- Four of these brace a round column on its base plate, one towards each corner bolt.
- Datum: the corner where the column's outside, 111 mm from its axis, meets the plate. Both faces are welded to the part, and a weld bead already fills the corner.
- A ring inside the column backs the wall at 330 mm height; the upper tip should end there.
- The corner bolt is 318 mm from the column's axis. Its washer starts 192 mm out from the datum.
- The column brings 10 kN m, at worst along one diagonal.
- Indoors, dusty. 240 a year.

Along a diagonal, two opposite bolts 636 mm apart share the moment, so each sees 10 / 0.636 = 15.7 kN. The bolt stands 207 mm out from the column's wall, which gives 3.25 kN m at the root of one rib.

A laser-cut triangle of 9.53 mm S235 carries that. Its welded edge is 316 mm high, so the stress is about 20 MPa even if the column's own weld does nothing. Better steel would gain nothing.

It rises to 330 mm, to end on the backed part of the wall. The foot runs out 170 mm and leaves 22 mm to the washer. Both tips are cut blunt at 14 mm, so that the fillet has an edge to turn round and doesn't burn a sharp point away. A 14 mm snipe at the inner corner clears the bead between column and plate.

CAD program (CadQuery, mm):

```python
"""Base gusset."""

import cadquery as cq

T10 = 9.53
GUSSET_FOOT, GUSSET_HEIGHT, GUSSET_TOE = 170, 330, 14

foot = GUSSET_FOOT
height = GUSSET_HEIGHT
toe = GUSSET_TOE
thickness = T10

rib = (
    cq.Workplane("XY")
    .polyline([(toe, 0), (foot, 0), (foot, toe), (toe, height), (0, height), (0, toe)])
    .close()
    .extrude(thickness / 2, both=True)
)

result = rib
```
